- Job: hold a turbocharger rotor endways, in both directions, against 500 N at 100,000 rpm.
- Datum: the flat housing face it is screwed to, 58 mm across. Directions are seen from the compressor, which is the free side; the rotor turns clockwise.
- Rotor: an 11 mm hub passes through, between two hardened discs 23 mm across and 5.1 mm apart. End float should be 0.1 mm.
- Two M4 screws, at 15.5 mm right and 15.5 down, and at 15.5 left and 15.5 up.
- Oil at 210 to 400 kPa arrives through a 7 mm hole in the face, 17 mm left of centre. The bearing should pass no more than about 4 L/min.
- Used oil must fall freely through a gap 14 mm wide below the discs.
- A thin cover is clamped on the free side, under the same screws.
- 20,000 a year.

A plate 5 mm thick between discs 5.1 mm apart gives the 0.1 mm float. Each face has six pads between the 13 mm bore and the discs' edge. Less their oil grooves they offer about 240 mm², so 500 N makes 2.1 MPa.

Flat pads would not draw in a film at this speed. Each therefore has a radial groove, 1.5 mm wide and 0.6 deep, then a ramp that rises 0.02 mm over 40 degrees the way the rotor turns, then a flat land.

Oil enters a 3 mm hole at the back and runs to the bore through a 2 mm cross drilling, closed at the rim by a pressed pin. At 400 kPa that drilling passes about 3.5 L/min. The bore leaves 1 mm round the hub, which feeds the grooves of both faces.

The plate is 54 mm across, pressed and sintered in bronze with its bore, screw holes and 14 mm drain notch. It is ground on both faces and drilled, and the shallow ramps are milled last.

CAD program (OpenSCAD, mm):

```openscad
// Thrust bearing.

$fn = 96;
eps = 0.01;

THRUST_T = 5;
THRUST_D = 54;
// taper-land pads: 500 N on a film of 0.01
COLLAR_R = 11.5;
PAD_IN = 6.5;
PADS = 6;
RAMP_ANGLE = 40;
RAMP_DEPTH = 0.02;
OIL_GROOVE = [1.5, 0.6];  // width, depth
DRAIN_W = 14;
GALLERY_R = 17;
THRUST_SCREWS = [[15.5, -15.5], [-15.5, 15.5]];
X = [1, 0, 0];
Y = [0, 1, 0];

function polar(r, angle) = [r * cos(angle), r * sin(angle)];

// Stands a profile drawn in y and z upright, to extrude along x.
module yz() {
    rotate([90, 0, 90]) children();
}

module drilled(at, way, d, depth) {
    r = d / 2;
    tip = r / tan(59);
    translate(at)
        rotate(a = 90, v = cross([0, 0, 1], way))
            rotate_extrude()
                polygon([[0, -eps], [r, -eps], [r, depth], [0, depth + tip]]);
}

PAD_ANGLES = [for (k = [0 : PADS - 1]) 30 + 360 / PADS * k];
PAD_OUT = COLLAR_R + 0.5;
OIL_PLUG = [[THRUST_T / 2, -THRUST_D / 2, 0], Y, 2.48, 5.5];
THRUST_FEED = [
    [[0, -GALLERY_R, 0], X, 3, THRUST_T / 2],
    [OIL_PLUG[0], Y, 2, THRUST_D / 2 - PAD_IN + 0.5],  // the 2 mm hole meters 3.5 litres a minute to the bore
    OIL_PLUG
];

// A pad's oil groove, and the ramp that rises from it the way the rotor turns.
module pad_relief(x, side) {
    slope = RAMP_DEPTH / ((PAD_IN + COLLAR_R) / 2 * sin(RAMP_ANGLE)) * 180 / PI;
    ramp_h = OIL_GROOVE[1] / 2;
    run_out = 5;  // the ramp's cutter leaves the face before it ends

    translate([x, 0, 0]) yz() {
        linear_extrude(2 * OIL_GROOVE[1], center = true)
            hull()
                for (r = [4, PAD_OUT])
                    translate([r, 0]) circle(d = OIL_GROOVE[0]);

        rotate(a = -side * slope, v = concat(polar(1, -RAMP_ANGLE), [0]))
            translate([0, 0, side < 0 ? -ramp_h : 0])
                linear_extrude(ramp_h)
                    polygon(concat(
                        [[0, 0]],
                        [for (i = [0 : 20]) polar(PAD_OUT, -(RAMP_ANGLE + run_out) * (1 - i / 20))]
                    ));
    }
}

module plate() {
    yz() linear_extrude(THRUST_T)
        difference() {
            circle(d = THRUST_D, $fn = 192);
            circle(PAD_IN);
            for (p = THRUST_SCREWS)
                translate(p) circle(2.25);
        }
}

// lets the oil out
module drain() {
    translate([-eps, 0, 0]) yz()
        linear_extrude(THRUST_T + 2 * eps)
            translate([-DRAIN_W / 2, -PAD_OUT - 2.5 - THRUST_D / 2])
                offset(r = 2) offset(delta = -2)
                    square([DRAIN_W, THRUST_D / 2]);
}

difference() {
    plate();
    drain();

    for (face = [[0, -1], [THRUST_T, 1]], angle = PAD_ANGLES)
        rotate([angle, 0, 0]) pad_relief(face[0], face[1]);

    for (hole = THRUST_FEED)
        drilled(hole[0], hole[1], hole[2], hole[3]);
}
```
